A light sheet cover closes over the drive end of an electronics box, and it needs something to screw to. Two fixings do this, so 600 a year.

Each one mounts on a 10 mm aluminium plate through a 4.5 mm hole. Behind one of the two holes lies another 3 mm plate, and an M4 nut 3.2 mm thick goes on from behind. The cover's M3 screw comes straight down from above, with its axis 6 mm in front of the plate and in line with the hole's centre.

Measured from the hole's axis, the plate's top edge is 5 mm up, and a round socket's flange takes the space from 5.5 mm down. The part carries only the cover's weight, in dry room air.

A square body with a stud does both jobs in one piece. I make it from 6061 bar, sawn and turned: the lathe cuts the M4 stud and leaves the square behind it.

The body is 9.5 mm square, so it reaches 4.75 mm from the axis and stays under the plate's top edge and clear of the socket. Its flat top gives the cover a seat, and its sides take a spanner while the nut is tightened, which keeps the screw hole upright. It is 12.5 mm long, with the M3 cross hole tapped right through at 6 mm from the seat.

The stud is 17 mm long. The thickest stack is 10 + 3 + 3.2 = 16.2 mm, so one length serves both places. A 0.5 mm chamfer starts the nut.

The model, in build123d:

```python
"""Cover post. It meets the plate's front at z = 0, its stud points along +z, and +y is up as mounted."""

from build123d import *

POST = 9.5
POST_L = 12.5
POST_STUD = 17
POST_HOLE = 6
Y = Vector(0, 1, 0)
DOWN = (Align.CENTER, Align.CENTER, Align.MAX)


def at(point, axis, x_dir=None):
    return Plane(origin=point, x_dir=x_dir, z_dir=axis).location


def drilled(places, d, depth):
    with Locations(*places):
        Cylinder(d / 2, depth, align=DOWN, mode=Mode.SUBTRACT)


def steps(start, *runs, mode=Mode.ADD):
    """Round steps along z, each as (diameter, where it ends)."""
    for d, end in runs:
        with Locations((0, 0, (start + end) / 2)):
            Cylinder(d / 2, abs(end - start), mode=mode)
        start = end


with BuildPart() as post:
    Box(POST, POST, POST_L, align=DOWN)
    steps(0, (4, POST_STUD))
    chamfer(post.edges().group_by(Axis.Z)[-1], 0.5)
    drilled([at((0, POST / 2, -POST_HOLE), Y)], 3, POST)

result = post.part
```
